An industrial robot arm stands on four feet above a steel floor plate. Under each foot goes a pad that takes the foot's screws and stays on the floor when the arm is lifted off.

- Datum: the arm's vertical axis. Each foot has three M24 screws at a radius of 400 mm, at 37.5°, 52.5° and 62.5° from the fore-and-aft line. The four feet are mirror images of each other.
- The screws reach 24 mm below the foot's flat underside and must not touch the floor plate.
- Each screw is tightened to 100 kN. In an emergency stop the arm pulls up on it with 33 kN.
- A round cover plate, 338 mm in radius about the same axis, lies against the base between the pads.
- Indoors, with coolant spray.
- 2,000 a year.

The pad has to be a thick nut for three screws that can be fixed to the floor for good. S235 plate welds readily to the floor plate, so the pad is laser-cut from 25 mm plate, then drilled, tapped M24 right through and blackened.

The thickness follows from the screws: they engage 24 mm and end 1 mm above the floor. At 100 kN the thread in the pad shears at about 100,000 / (π × 24 × 24 × 0.75) = 74 MPa, which S235 bears. Tightening a high-strength M24 to its own limit would strip it, so the 100 kN must be kept.

The outline is a band drawn round three circles of 42 mm radius, one about each screw. Its straight inner edge passes 348 mm from the arm's axis and clears the cover plate by 10 mm.

The three angles are not symmetrical, so left and right feet need mirrored pads. With through threads and two flat faces, one pad turned over serves both.

The part in build123d (millimetres):

```python
"""Foot pad."""

import math
from typing import NamedTuple
from build123d import *

UP = Rot(0, 0, 0)
PITCH = {3: 0.5, 4: 0.7, 5: 0.8, 6: 1, 8: 1.25, 10: 1.5, 12: 1.75, 16: 2, 20: 2.5, 24: 3}


def polar(r, angle):
    return r * math.cos(math.radians(angle)), r * math.sin(math.radians(angle))


def lifted(places, height):
    return [place * Pos(0, 0, height) for place in places]


def outline(circles, inset=0):
    """A band drawn tight round circles (x, y, r), anticlockwise; a negative radius is a hollow."""
    circles = [(Vector(x, y), r - inset) for x, y, r in circles]
    normals = [math.degrees(math.atan2((b - a).Y, (b - a).X) - math.acos((p - q) / (b - a).length)) for (a, p), (b, q) in zip(circles, circles[1:] + circles[:1])]
    edges = []
    for k, (centre, r) in enumerate(circles):
        come, go = normals[k - 1], normals[k]
        sweep = (go - come) % 360 if r > 0 else -((come - go) % 360)
        ahead, s = circles[(k + 1) % len(circles)]
        edges.append(Edge.make_three_point_arc(*(centre + Vector(*polar(r, come + sweep * f)) for f in (0, 0.5, 1))))
        edges.append(Edge.make_line(centre + Vector(*polar(r, go)), ahead + Vector(*polar(s, go))))
    return Wire(edges)


def spun(profile, at=UP):
    """A profile (radius, height) revolved about z."""
    return at * Solid.revolve(Face(Wire.make_polygon([(r, 0, z) for r, z in profile])), 360, Axis.Z)


def peg(profile, at=UP):
    """The same, closed along the axis."""
    return spun([(0, profile[0][1]), *profile, (0, profile[-1][1])], at)


class Holes(NamedTuple):
    """Like holes; z points out of each mouth. A thread is drawn at its major diameter, depth long."""
    places: list
    d: float
    depth: float
    pitch: float = 0
    through: bool = False
    sink: tuple = ()
    ream: bool = False
    above: float = 1
    countersink: float = 0

    def drilled(self):
        return self.depth + (1 if self.through else 3 * self.pitch + self.ream)

    def solid(self):
        core = (self.d - self.pitch) / 2
        points = [(self.sink[0] / 2, self.above), (self.sink[0] / 2, -self.sink[1]), (self.d / 2, -self.sink[1])] if self.sink else [(self.d / 2, self.above)]
        if self.countersink:
            points = [(self.countersink / 2 + self.above, self.above), (self.d / 2, (self.d - self.countersink) / 2)]
        if self.through:
            return peg([*points, (self.d / 2, -self.drilled())])
        points += [(self.d / 2, -self.depth), (core, -self.depth)] * bool(self.pitch)
        return spun([(0, self.above), *points, (core, -self.drilled()), (0, -self.drilled() - 0.6 * core * (self.d < 40))])

    def seats(self):
        """Where the heads of its screws bear."""
        return lifted(self.places, -self.sink[1] if self.sink else 0)

    def threads(self):
        return [{"male": False, "d": self.d, "pitch": self.pitch, "from": list(a.position), "to": list(b.position)} for a, b in zip(self.places, lifted(self.places, -self.depth))]


def tapped(places, size, depth, **more):
    return Holes(places, size, depth, more.pop("pitch", 0) or PITCH[size], **more)


def machine(*cuts):
    """Takes faces, seats and holes out of the part that is being built."""
    for cut in cuts:
        if not isinstance(cut, Holes):
            add(cut.solid(), mode=Mode.SUBTRACT)
    holes = [place * tool for cut in cuts if isinstance(cut, Holes) for tool in [cut.solid()] for place in cut.places]
    if holes:
        add(holes, mode=Mode.SUBTRACT)


PAD = 25
ANCHOR_R = 400
ANCHOR_ANGLES = (37.5, 52.5, 62.5)
PAD_OUTLINE = [(*polar(ANCHOR_R, a), 42) for a in ANCHOR_ANGLES]


class Plate(NamedTuple):
    """A laser-cut piece: outline, thickness and holes (x, y, diameter)."""
    circles: list
    thickness: float
    holes: list


FOOT_PAD = Plate(PAD_OUTLINE, PAD, [])  # welded to the floor plate of the foundation
PAD_THREADS = tapped([Pos(x, y, PAD) for x, y, _ in PAD_OUTLINE], 24, PAD, through=True)


def make_plate(plate, *cuts):
    with BuildPart() as piece:
        with BuildSketch():
            if len(plate.circles) > 1:
                add(Face(outline(plate.circles)))
            else:
                Circle(plate.circles[0][2])
            for x, y, d in plate.holes:
                with Locations((x, y)):
                    Circle(d / 2, mode=Mode.SUBTRACT)
        extrude(amount=plate.thickness)
        machine(*cuts)
    return piece.part


result = make_plate(FOOT_PAD, PAD_THREADS)
```
